At up to 1,790 rpm, this gear links the fast and slow halves of a small servo's greased train. It turns on a 1.5 mm steel pin whose boss ends 3.9 mm above the deck, under a cover at 10.3 mm with a round pocket 11.3 mm across. An 11-tooth acetal pinion of module 0.3 drives it at 6.75 mm centres, anywhere from 7.5 to 10.05 mm; it drives a 28-tooth PBT wheel of module 0.4 at 7.4 mm centres, from 4.3 to 7.5 mm. Teeth are 25°, with 10.5 N on the driven and 28 N on the driving side at stall. The yearly need is 100,000.

The wheel has to go on top. The gear it drives fills the height from 4.3 to 7.5 mm, and this wheel, 34 teeth and 10.7 mm across, swings over it with 0.35 mm between them. It then turns in the cover's pocket with 0.3 mm all round.

The 9-tooth pinion below is small and carries 28 N on a 3.2 mm face. Its root sees an estimated 80 MPa at stall, beyond acetal's 65 or so. PPS-GF40 bears about 190, and it differs from both mates. Since it has strength to spare, some of the wheel's tooth thickness is given to the acetal pinion.

A recess 0.8 mm deep in the wheel's top evens the wall. Short hubs at both ends take the thrust, so the teeth never rub on the case. The bore is drilled for 0.05 mm of play; at this load it needs no reaming.

The part in FreeCAD (millimetres):

```python
"""Second gear, centred on its pin; z runs from the back of the case, so the deck lies at 20.8 (DECK_TOP)."""

import FreeCAD as App
import Part
from FreeCAD import Vector
from math import acos, atan, cos, degrees, hypot, pi, radians, sin, tan

DEPTH = 34
DRAFT = 1
FLOOR_R = 0.35
RECESS_DEPTH = 1.8
DRILLED_PLAY = 0.05
END_PLAY = 0.1  # at each end of a gear
WALL_GAP, WHEEL_GAP = END_PLAY + 0.15, 2 * END_PLAY + 0.15  # a wheel's face to the case, and to the next wheel


class Mesh:
    def __init__(
        self,
        module,
        pinion,
        wheel,
        shift,  # the pinion's, in modules; the wheel has as much the other way
        stout,  # likewise, tooth thickness given to the weaker resin
        addendum,  # the pinion's; the wheel's is one module
        base,  # height of the wheel's underside
        face,
        backlash=0.04,
    ):
        self.module = module
        self.pinion = pinion
        self.wheel = wheel
        self.shift = shift
        self.stout = stout
        self.addendum = addendum
        self.base = base
        self.face = face
        self.backlash = backlash

    @property
    def top(self):
        return self.base + self.face


DECK_TOP = 20.8
HORN_FLOOR = DEPTH - RECESS_DEPTH - 1.1
GEAR_TOP = HORN_FLOOR - WALL_GAP
MESH_4 = Mesh(0.5, 9, 34, 0.4, 0.1, 0.95, DECK_TOP + WALL_GAP, 3.7)
UPPER_BASE = MESH_4.top + WHEEL_GAP
MESH_3 = Mesh(0.4, 9, 28, 0.25, 0, 0.95, UPPER_BASE, 3.2, backlash=0.08)
MESH_2 = Mesh(0.3, 11, 34, 0.2, 0.15, 1, MESH_3.top + WHEEL_GAP, GEAR_TOP - MESH_3.top - WHEEL_GAP)
PRESSURE_ANGLE, TIP_CLEARANCE = 25, 0.1
FLANK_DEPTH = 0.7  # modules under the pitch line, where the root's round begins
WEB_RECESS = 0.8


class Pin:
    def __init__(
        self,
        d,
        seat,  # the face of its boss, which its gear runs on
        boss_d,
        play,
    ):
        self.d = d
        self.seat = seat
        self.boss_d = boss_d
        self.play = play

    @property
    def bore(self):
        return self.d + self.play

    @property
    def hub_base(self):
        return self.seat + END_PLAY


SECOND_PIN = Pin(1.5, 24.7, 3.6, DRILLED_PLAY)
HUB_TOP = HORN_FLOOR - END_PLAY


def gear_outline(z, module, count, shift, stout, addendum, mate_addendum, backlash):
    """Involute teeth, each flank two arcs, with one round from flank to flank; the first tooth points along x."""
    alpha, pitch, step = radians(PRESSURE_ANGLE), module * count / 2, 360 / count
    base, tip = pitch * cos(alpha), pitch + module * (addendum + shift)
    thickness = module * (pi / 2 + 2 * shift * tan(alpha) + stout) - backlash / 2
    half_at_base = thickness / (2 * pitch) + tan(alpha) - alpha
    foot = max(base, pitch - module * (FLANK_DEPTH - shift))
    foot_roll, tip_roll = tan(acos(base / foot)), tan(acos(base / tip))
    to_gap = foot_roll + pi / count - half_at_base
    root = min(base * (1 / cos(to_gap) - tan(to_gap) + foot_roll), pitch - module * (mate_addendum - shift) - TIP_CLEARANCE)

    def toward(radius, angle):
        return Vector(radius * cos(radians(angle)), radius * sin(radians(angle)), z)

    def flank(middle, side):
        rolls = [foot_roll + (tip_roll - foot_roll) * share for share in (0, 0.3, 0.55, 0.8, 1)]
        return [toward(base * hypot(1, roll), middle + side * degrees(half_at_base - roll + atan(roll))) for roll in rolls]

    edges = []
    for middle in (k * step for k in range(count)):
        points = [*flank(middle, -1), toward(tip, middle), *reversed(flank(middle, 1)), toward(root, middle + step / 2), flank(middle + step, -1)[0]]
        edges += [Part.Arc(*points[k:k + 3]).toShape() for k in range(0, len(points) - 1, 2)]
    return Part.Face(Part.Wire(edges))


def pinion_outline(z, mesh):
    return gear_outline(z, mesh.module, mesh.pinion, mesh.shift, mesh.stout, mesh.addendum, 1, mesh.backlash)


def wheel_outline(mesh):
    return gear_outline(mesh.base, mesh.module, mesh.wheel, -mesh.shift, -mesh.stout, 1, mesh.addendum, mesh.backlash)


def web_recess(mesh, hub_d):
    """The ring between a wheel's hub and its rim, with drafted walls and a rounded floor."""
    floor = mesh.top - WEB_RECESS
    lean = WEB_RECESS * tan(radians(DRAFT))
    rim_r, hub_r = mesh.module * (mesh.wheel / 2 - mesh.shift - 3.5), hub_d / 2
    outer = Part.makeCone(rim_r - lean, rim_r, WEB_RECESS, Vector(0, 0, floor))
    inner = Part.makeCone(hub_r + lean, hub_r, WEB_RECESS, Vector(0, 0, floor))
    ring = outer.cut(inner)
    return ring.makeFillet(FLOOR_R, [e for e in ring.Edges if e.BoundBox.ZMax < floor + 0.01])


def gear_bore(pin, lead):
    """The hole for the pin, with a lead-in at its lower end."""
    base = Vector(0, 0, pin.hub_base)
    hole = Part.makeCylinder(pin.bore / 2, HORN_FLOOR - pin.seat, base)
    return hole.fuse(Part.makeCone(pin.bore / 2 + lead, pin.bore / 2, lead, base))


pin, pinion_base = SECOND_PIN, MESH_3.base - 0.15
wheel = wheel_outline(MESH_2).extrude(Vector(0, 0, MESH_2.face))
pinion = pinion_outline(pinion_base, MESH_3).extrude(Vector(0, 0, MESH_2.base - pinion_base))
foot = Part.makeCylinder((pin.d + 1.2) / 2, pinion_base - pin.hub_base, Vector(0, 0, pin.hub_base))
hub = Part.makeCylinder(pin.boss_d / 2, HUB_TOP - MESH_2.top, Vector(0, 0, MESH_2.top))

gear = wheel.multiFuse([pinion, foot, hub]).removeSplitter()
gear = gear.cut(web_recess(MESH_2, pin.boss_d + 0.6))
gear = gear.cut(gear_bore(pin, 0.15)).removeSplitter()

result = gear
Part.show(result)
```
